Design the rotating top of an outrunner motor for a drone. It joins the magnet ring, the shaft and the propeller hub. Heights are along the axis, from the motor's mounting face.

The magnet ring is a steel tube, 106 mm outside and 103 mm inside, ending at 27 mm; it is bonded on. The magnets on its inner wall reach up to 21 mm and in to a radius of 49 mm. Inside it, the windings reach up to 22.5 mm and out to a radius of 47.2 mm. The upper bearing's inner ring, 12 mm bore and 15.8 mm outside, has its face at 24 mm and must carry the bell.

The shaft is 12.04 mm, pressed in from above, with a head 16 mm across and 1.9 mm thick. The hub lies flat at 39 mm, on four M4 screws on a 30 mm circle. A rain cover sits round the centre, above the bell.

Thrust is 150 N upward, torque 5.7 N m, speed 4,400 rpm. Cooling air has to leave through the top. 4,000 a year.

At 4,400 rpm the bell has to run true, so bore, spigot and hub face should come from one machine. I turn it from 6061-T6, then drill it.

A 2.5 mm disc spans from the centre to the rim. Its underside is at 25.5 mm, 3 mm above the windings. A 4 mm spigot, 102.92 mm across, centres the magnet ring with room for adhesive, and a 1 mm lip stops it.

A 40 mm boss rises to the hub's face and gives the M4 screws deep threads. Its lower end narrows to 15 mm, so it touches only the bearing's inner ring. The bore is 12 mm, a press fit on the shaft. The shaft's head drops into a 16.5 mm recess, and there it holds the bell down against the thrust.

Six 22 mm windows at 34 mm radius let the air out. They leave spokes 12 mm wide at the narrowest, which carry the torque from the rim to the boss.

The part in build123d (millimetres):

```python
"""Rotor bell."""

import math
from build123d import *

BEARING_BORE = 12
BEARING_W = 6
BEARING_Z = (-1, 18)
MOTOR_D = 106
YOKE_WALL = 1.5
YOKE_Z = 5
YOKE_H = 22
BELL_T, BELL_LIP, BELL_SPIGOT, BELL_BOSS_D, BELL_WINDOWS, BELL_WINDOW_D, BELL_WINDOW_R = 2.5, 1, 5, 40, 6, 22, 34
BELL_Z = YOKE_Z + YOKE_H + BELL_LIP
HUB_Z = 39
HUB_PCD = 30
SHAFT_HEAD_D = 16
SHAFT_HEAD_T = 2
SPACER_D = 15


def polar(r, degrees):
    return r * math.cos(math.radians(degrees)), r * math.sin(math.radians(degrees))


def circle_of(count, d, start=45):
    return [polar(d / 2, start + 360 * k / count) for k in range(count)]


def outline(points, radius=0, inset=0):
    """A closed outline with its corners rounded, drawn in by inset."""
    if sum(a[0] * b[1] - a[1] * b[0] for a, b in zip(points, points[1:] + points)) < 0:
        points = points[::-1]
    with BuildSketch() as sketch:
        Polygon(*points, align=None)
        if inset:
            offset(amount=-inset, kind=Kind.INTERSECTION)
        if radius:
            fillet(sketch.vertices(), radius)
    return sketch.sketch


def turned(profile, axis=Axis.Z):
    """A solid of revolution from (radius, station) points."""
    plane, points = (Plane.XZ, profile) if axis == Axis.Z else (Plane.XY, [(s, r) for r, s in profile])
    with BuildPart() as part:
        revolve(plane * outline(points), axis)
    return part.part


HUB_SCREWS = circle_of(4, HUB_PCD)
CARRIER_TOP = BEARING_Z[1] + BEARING_W
SPIGOT_R = MOTOR_D / 2 - YOKE_WALL - 0.04
BELL_TOP = [(BELL_BOSS_D / 2 - 0.5, HUB_Z), (BELL_BOSS_D / 2, HUB_Z - 0.5), (BELL_BOSS_D / 2, BELL_Z), (MOTOR_D / 2, BELL_Z)]
BELL_RIM = [(MOTOR_D / 2, BELL_Z - BELL_LIP), (SPIGOT_R, BELL_Z - BELL_LIP), (SPIGOT_R, BELL_Z - BELL_SPIGOT + 0.4), (SPIGOT_R - 0.4, BELL_Z - BELL_SPIGOT)]
BELL_UNDER = [(SPIGOT_R - 2, BELL_Z - BELL_SPIGOT), (SPIGOT_R - 2, BELL_Z - BELL_T), (SPACER_D / 2, BELL_Z - BELL_T), (SPACER_D / 2, CARRIER_TOP)]
BELL_BORE = [(BEARING_BORE / 2, CARRIER_TOP), (BEARING_BORE / 2, HUB_Z - SHAFT_HEAD_T - 0.4), (BEARING_BORE / 2 + 0.4, HUB_Z - SHAFT_HEAD_T), (SHAFT_HEAD_D / 2 + 0.25, HUB_Z - SHAFT_HEAD_T), (SHAFT_HEAD_D / 2 + 0.25, HUB_Z)]
BELL_HOLES = circle_of(BELL_WINDOWS, 2 * BELL_WINDOW_R, 0)

with BuildPart() as part:
    add(turned(BELL_TOP + BELL_RIM + BELL_UNDER + BELL_BORE))
    with Locations(*BELL_HOLES):
        Hole(BELL_WINDOW_D / 2)
    with Locations(*HUB_SCREWS):
        Hole(2)

result = part.part
```
